A toothed belt lifts the arm of our milking robot. The belt's teeth lie in a 120 mm long jaw, and your part must keep them there. Datum: the edge between the jaw's toothed face and its open side. The belt's back lies 2 mm out from the toothed face. The belt is 25 mm wide and starts 0.5 mm in from the open side. That side has three M5 threads, 16.2 mm back from the toothed face, at the middle and 45 mm either way.

The belt pulls up to 1,830 N. The tooth flanks slope by 30 degrees, so they can push it out with 1,060 N. The jaw runs in a channel: one wall stands 9.8 mm out from the toothed face, and the floor 7 mm beyond the open side, screw heads included. It must come off for a belt change. A second jaw, for travel, takes the same part: 600 a year.

Two things have to be closed: the belt's back and the jaw's open side. One angle, 30 x 30 x 3 mm, does both. It is standard aluminium section, sawn to the jaw's 120 mm, drilled in a jig and anodised.

One leg lies on the belt's back without a gap and covers its full width, so a tooth can't climb out. The other lies on the open side and takes three M5 screws in 5.5 mm holes.

The 1,060 N act 14.5 mm from the middle of the screwed leg, which makes 15 N m. Across the row of holes, 103.5 mm of 3 mm metal remain, so the stress is about 100 MPa; 6063-T6 yields at about 170 MPa.

It also fits the channel. With 2.75 mm button heads on the 3 mm leg, 1.2 mm stays clear of the floor.

CAD program (build123d, mm):

```python
"""Belt keeper. An angle: one leg holds the belt's teeth in the jaw, the other closes the side.

The origin lies on the angle's outer corner, at the middle of its length: 5 mm out from the jaw's toothed face and 3 mm beyond its open side.
x runs along the jaw, y back over the open side, z from the open side across the belt's back.
"""

import math
from build123d import *

UP = (0, 0, 1)
LOW = (Align.CENTER, Align.CENTER, Align.MIN)
CLEAR = {3: 3.4, 4: 4.5, 5: 5.5, 6: 6.6, 8: 9, 10: 11, 12: 13.5}  # clearance holes
BELT_T = 2
BELT_PITCH = 10
SMALL_TEETH = 22
PITCH_LINE = 0.85
CLAMP_L = 120
CLAMP_H = 33
KEEPER, KEEPER_SCREWS = (30, 3), [(x, 18) for x in (-45, 0, 45)]


def facing(point, z=UP, x=None):
    return Location(Plane(origin=point, x_dir=x, z_dir=z))


def boss(points, way, d, length, mode=Mode.ADD):
    with Locations(*[facing(p, way) for p in points]):
        Cylinder(d / 2, length, align=LOW, mode=mode)


def bore(points, way, d, depth):
    boss(points, way, d, depth, Mode.SUBTRACT)


def outline(points):
    return Face(Wire.make_polygon([(*p, 0) for p in points]))


def tip_radius(teeth):
    return teeth * BELT_PITCH / (2 * math.pi) - PITCH_LINE


def keeper_corner():
    return tip_radius(SMALL_TEETH) + BELT_T + KEEPER[1], CLAMP_H + KEEPER[1]


leg, t = KEEPER
with BuildPart() as part:
    extrude(Plane.YZ * outline([(0, 0), (leg, 0), (leg, t), (t, t), (t, leg), (0, leg)]), amount=CLAMP_L / 2, both=True)
    bore([(x, keeper_corner()[0] - y, 0) for x, y in KEEPER_SCREWS], UP, CLEAR[5], t)

result = part.part
```
